This little gear sits on the tail of a motor shaft and does two jobs. It carries a round magnet, 5 mm across and 1.5 mm thick, over a sensor chip, and it drives a second sensor's wheel.

Take the magnet's outer face as z 0. The shaft's tail is 3 mm over its knurl, with a flat 1.1 mm from its axis. It begins at z 1.7 and ends in a shoulder at z 4.3. The wheel has 24 teeth, module 0.4, 20°, each thinned by 0.06 mm, from z 0 to 2.7, and its axis is 9 mm away. It may float by 0.15 mm either way.

There is no load beyond the wheel's friction, but the gear must never slip on the shaft. Lost motion of a few degrees does no harm. It runs dry at up to 3,240 rpm and 80 °C, inside a 13.2 mm bore. 2,000 a year.

Centre distance and module fix the teeth: 2 × 9 / 0.4 - 24 = 21. With no real load and degrees of slack allowed, moulded PA6 does the job. It runs dry, and one small mould makes teeth, pocket and bore together.

The magnet lies in a 5.1 mm pocket, 1.5 mm deep, flush with the end and bonded. The tooth roots are at 7.4 mm, so 1.15 mm of nylon surrounds it.

The bore is 2.9 mm with a flat. The 0.1 mm of interference grips the tail and the flat drives, so the magnet's angle cannot drift from the rotor's. The gear is 4.3 mm long and stops on the shaft's shoulder, which sets the magnet's height and leaves 0.2 mm between magnet and shaft.

Each tooth is thinned by 0.06 mm. The 0.12 mm of backlash absorbs moulding error and swelling, and costs about 1.4° at the wheel.

The part in FreeCAD (millimetres):

```python
"""Encoder pinion."""

from math import acos, cos, degrees, pi, radians, sin, tan

import FreeCAD as App
import Part
from FreeCAD import Vector

knurl_press = 0.1
pressure_angle = 20
tail_d, tail_flat = 3, 1.1
encoder_module = 0.4
pinion_teeth = 21
encoder_thinning = 0.06
pinion_h = 4.3
pinion_magnet = (5, 1.5)
pocket_play = 0.1


def polar(r, angle):
    return Vector(r * cos(radians(angle)), r * sin(radians(angle)), 0)


def spaced(count, first=0):
    return [first + 360 * k / count for k in range(count)]


def arc(r, start, size):
    points = [polar(r, start + size * part) for part in (0, 0.5, 1)]
    return Part.Arc(*points).toShape()


def spline(points):
    curve = Part.BSplineCurve()
    curve.interpolate(points)
    return curve.toShape()


def gear_outline(m, teeth, shift, thin):
    """Involute teeth, the first centred on +X."""
    alpha = radians(pressure_angle)
    base_r = m * teeth / 2 * cos(alpha)
    root_r = m * (teeth - 2.5 + 2 * shift) / 2
    tip_r = m * (teeth + 2 + 2 * shift) / 2
    foot_r = max(base_r, root_r)
    involute = lambda a: tan(a) - a
    half = lambda r: degrees((pi / 2 + 2 * shift * tan(alpha) - thin / m) / teeth + involute(alpha) - involute(acos(base_r / r)))
    flank = [(r, half(r)) for r in (foot_r + (tip_r - foot_r) * part for part in (0, 0.1, 0.35, 0.65, 1))]
    foot, tip, step = flank[0][1], flank[-1][1], 360 / teeth
    edges = []
    for a in spaced(teeth):
        if foot_r > root_r:
            edges.append(Part.makeLine(polar(root_r, a - foot), polar(foot_r, a - foot)))
        edges.append(spline([polar(r, a - h) for r, h in flank]))
        edges.append(arc(tip_r, a - tip, 2 * tip))
        edges.append(spline([polar(r, a + h) for r, h in reversed(flank)]))
        if foot_r > root_r:
            edges.append(Part.makeLine(polar(foot_r, a + foot), polar(root_r, a + foot)))
        edges.append(arc(root_r, a + foot, step - 2 * foot))
    return Part.Face(Part.Wire(edges))


pinion = gear_outline(encoder_module, pinion_teeth, 0, encoder_thinning).extrude(Vector(0, 0, pinion_h))
pinion = pinion.cut(Part.makeCylinder((pinion_magnet[0] + pocket_play) / 2, pinion_magnet[1]))
bore = Part.makeCylinder((tail_d - knurl_press) / 2, pinion_h)
bore = bore.cut(Part.makeBox(tail_d, tail_d, pinion_h, Vector(tail_flat, -tail_d / 2, 0)))
pinion = pinion.cut(bore)

result = pinion
Part.show(result)
```
